- Last gear of a small robot's wheel drive, fixed to the wheel's shaft. It carries the full wheel torque, 0.078 N m at most, at up to 90 rpm in grease.
- Datum: the shaft's axis; z along it toward the wheel, mm.
- Driving pinion: 12 teeth, module 0.5, 20 degrees, shift +0.3, on a parallel axis 12 away, z 4.7 to 7.8. Ratio 3:1.
- Shaft: a knurled seat 4.02 across, ending at a 5.4 mm shoulder at z 7.5.
- An idling gear round the same shaft ends at z 4.7. The case's walls are 9.7 from the axis.
- 4,000 pieces yearly.

The torque has to pass from the teeth to the shaft through a bore of only 4 mm, which means 0.078 / 0.002 = 39 N at the knurl. A plastic gear would creep there and come loose. Brass holds the press fit, cuts easily and runs well in grease. The blank is turned and reamed in one holding, then hobbed on its bore so that the teeth run true to it.

The ratio asks for 36 teeth. A shift of -0.3 answers the pinion's +0.3 and keeps the axes 12 mm apart. It also makes the gear 18.7 mm across, 0.35 mm from the case's walls.

The gear is 2.3 mm thick, from z 5.2 to the shoulder, so all of it meets the pinion and 0.5 mm stays free above the idling gear. A tooth carries 0.078 / 0.009 = 8.7 N, roughly 23 MPa at its root. A 0.3 mm countersink clears the corner of the shaft's shoulder.

CAD program (build123d, mm):

```python
"""Output gear. ."""

from math import acos, cos, pi, radians, sin, tan
from build123d import *

MODULE, PRESSURE, BACKLASH, SHIFT = 0.5, 20, 0.06, 0.3
WHEEL_TEETH = 32
OUTPUT_TEETH = 36
OUTPUT_Z = (5.2, 7.5)
GEAR_SEAT_D = 4


def polar(r, angle):
    return r * cos(angle), r * sin(angle)


def half_tooth(count, shift, r, backlash):
    """Half the angle that an involute tooth fills at radius r."""
    pressure = radians(PRESSURE)
    base = MODULE * count / 2 * cos(pressure)
    there = acos(base / max(r, base))
    return (pi / 2 + 2 * shift * tan(pressure) - backlash / MODULE) / count + tan(pressure) - pressure - tan(there) + there


def teeth(count, z, shift=0, turned=0, backlash=BACKLASH):
    """The outline of a spur gear at height z; a tooth points along X, or `turned` pitches from it."""
    pitch = MODULE * count / 2
    tip, root = pitch + MODULE * (1 + shift), pitch - MODULE * (1.25 - shift)
    foot = max(root, pitch * cos(radians(PRESSURE)))
    flare = 0.1 * (count >= WHEEL_TEETH)  # wheels widen toward the root
    left, right = ([polar(r, side * half_tooth(count, shift, r, backlash)) for r in (foot, (foot + tip) / 2, tip)] for side in (1, -1))
    with BuildSketch() as tooth:
        with BuildLine():
            ThreePointArc(*left)
            Line(left[2], right[2])
            ThreePointArc(*right)
            Polyline(right[0], *[polar(root - 0.1, side * (half_tooth(count, shift, foot, backlash) + flare / root)) for side in (-1, 1)], left[0])
        make_face()
    with BuildSketch(Plane.XY.offset(z)) as sketch:
        Circle(root)
        with PolarLocations(0, count, 360 * turned / count):
            add(tooth.sketch)
    return sketch.sketch


with BuildPart() as gear:
    extrude(teeth(OUTPUT_TEETH, OUTPUT_Z[0], -SHIFT), OUTPUT_Z[1] - OUTPUT_Z[0], dir=(0, 0, 1))
    with Locations((0, 0, OUTPUT_Z[1])):
        CounterSinkHole(GEAR_SEAT_D / 2, GEAR_SEAT_D / 2 + 0.3, counter_sink_angle=90)

result = gear.part
```
